Six undriven roller slides help to carry a microscope deck; each needs a fixed half, held by M6 button head screws (heads 3.3 mm high) at (±25, 0) mm to a tower or to a slide below, whose 4 mm dowels stand 5 mm up at (±40, 0). From the underside's centre, x being the travel, two 100 mm rails, 8 mm high, stand 8.5 mm up with their backs at y = ±44 and holes at y = ±40.5, x = ±12.5 and ±37.5, which pass M3 screws from above or take M4 from below; one rail must shift 0.4 mm either way to remove play, and be fixed once the moving half covers it. That half runs 8.5 mm up between the rails and 17 mm up over them, a central 4 mm pin reaching 13 mm up stops it, the load is up to 223 N, saline may drip in, and the yearly number is 600.

Rail play can only be set with the slide closed, and that decides this part. It is a shallow trough, 100 x 100 x 16.5 mm, milled from 6061-T6 bar with its rail seats and shoulder in one set-up, then black anodised.

- **Fixed rail:** it sits against a shoulder at y = 44, on M3 threads.
- **Adjustable rail:** its wall stands 0.4 mm back and has four M4 threads for set screws that push the rail inward. M4 screws from below then fix it, through 4.8 mm holes that allow the shift. From above, the moving half would hide them.
- **Floor:** 8 mm thick. Counterbores 3.5 mm deep sink the mounting heads, since the moving half passes 0.5 mm above.
- **Dowels:** one round hole places the base. The other is a slot along x, so the second dowel only squares the axes and can't fight the first.
- **Stop pin:** pressed into a blind seat 5 mm deep.

The side also has one M4 thread.

The model, in CadQuery:

```python
"""Follower base."""

import cadquery as cq

GRID = 25
M3 = 3
M4 = 4
M6 = 6
CLEAR = {M3: 3.4, M4: 4.3, M6: 6.6}
CBORE = {M3: 6, M6: 11.1}
PRESS, SLIP = -0.03, 0.02  # on the diameter: the stop pin's seat, and the hole and slot over the dowels
SLIDE_W = 100
SLIDE_H = 25
FLOOR, TRACK_Y, TRACK_Z = 8, 35, SLIDE_H / 2
PRELOAD_ROOM = 0.4
MOUNTING_CBORE_DEEP = 3.5
DOWEL_D, DOWEL_L, DOWEL_AT, DOWEL_SLOT = 4, 10, 40, 5.5
SLIDE_TAP = 10
RAIL_H = 8
PAIR_W = 18
RAIL_HOLE_Y = 3.5
RAIL_PITCH = 25
ADJUST_CBORE = 8
ADJUST_CBORE_DEEP = 4.5
LUG_Z = 4.5
HALF = SLIDE_W / 2
RAIL_LOW, RAIL_TOP = TRACK_Z - RAIL_H / 2, TRACK_Z + RAIL_H / 2
OUTER_Y = TRACK_Y + PAIR_W / 2
SIGNS = (-1, 1)
ALONG = [(s * GRID, 0) for s in SIGNS]
RAIL_X = [(i - 1.5) * RAIL_PITCH for i in range(4)]
ADJUST_HOLES, FIXED_HOLES = ([(x, s * (OUTER_Y - RAIL_HOLE_Y)) for x in RAIL_X] for s in SIGNS)

wall = -OUTER_Y - PRELOAD_ROOM
base = (
    cq.Workplane("YZ")
    .polyline([(-HALF, 0), (HALF, 0), (HALF, RAIL_TOP), (OUTER_Y, RAIL_TOP), (OUTER_Y, RAIL_LOW), (TRACK_Y, RAIL_LOW), (TRACK_Y, FLOOR),
               (-TRACK_Y, FLOOR), (-TRACK_Y, RAIL_LOW), (wall, RAIL_LOW), (wall, RAIL_TOP), (-HALF, RAIL_TOP)])
    .close()
    .extrude(HALF, both=True)
)

# rail screws, from below
base = (
    base.copyWorkplane(cq.Workplane("XY"))
    .pushPoints(ADJUST_HOLES).circle(M4 / 2 + PRELOAD_ROOM).cutBlind(RAIL_LOW)
    .pushPoints(ADJUST_HOLES).circle(ADJUST_CBORE / 2).cutBlind(ADJUST_CBORE_DEEP)
    .pushPoints(FIXED_HOLES).circle(M3 / 2).cutBlind(RAIL_LOW)
)

# mounting screws and dowels, from the floor
base = (
    base.copyWorkplane(cq.Workplane("XY", origin=(0, 0, FLOOR)))
    .pushPoints(ALONG).cboreHole(CLEAR[M6], CBORE[M6], MOUNTING_CBORE_DEEP)
    .pushPoints([(0, 0)]).circle((DOWEL_D + PRESS) / 2).cutBlind(-DOWEL_L / 2)
    .pushPoints([(-DOWEL_AT, 0)]).circle((DOWEL_D + SLIP) / 2).cutBlind(-FLOOR)
    # the second dowel only squares the axes
    .pushPoints([(DOWEL_AT, 0)]).slot2D(DOWEL_SLOT, DOWEL_D + SLIP).cutBlind(-FLOOR)
)

base = (
    base.copyWorkplane(cq.Workplane("XZ", origin=(0, -HALF, 0)))
    .pushPoints([(x, TRACK_Z) for x in RAIL_X]).circle(M4 / 2).cutBlind(-(HALF + wall))
)
base = (
    base.copyWorkplane(cq.Workplane("XZ", origin=(0, HALF, 0)))
    .pushPoints([(0, LUG_Z)]).circle(M4 / 2).cutBlind(SLIDE_TAP)  # for accessories
)

result = base
```
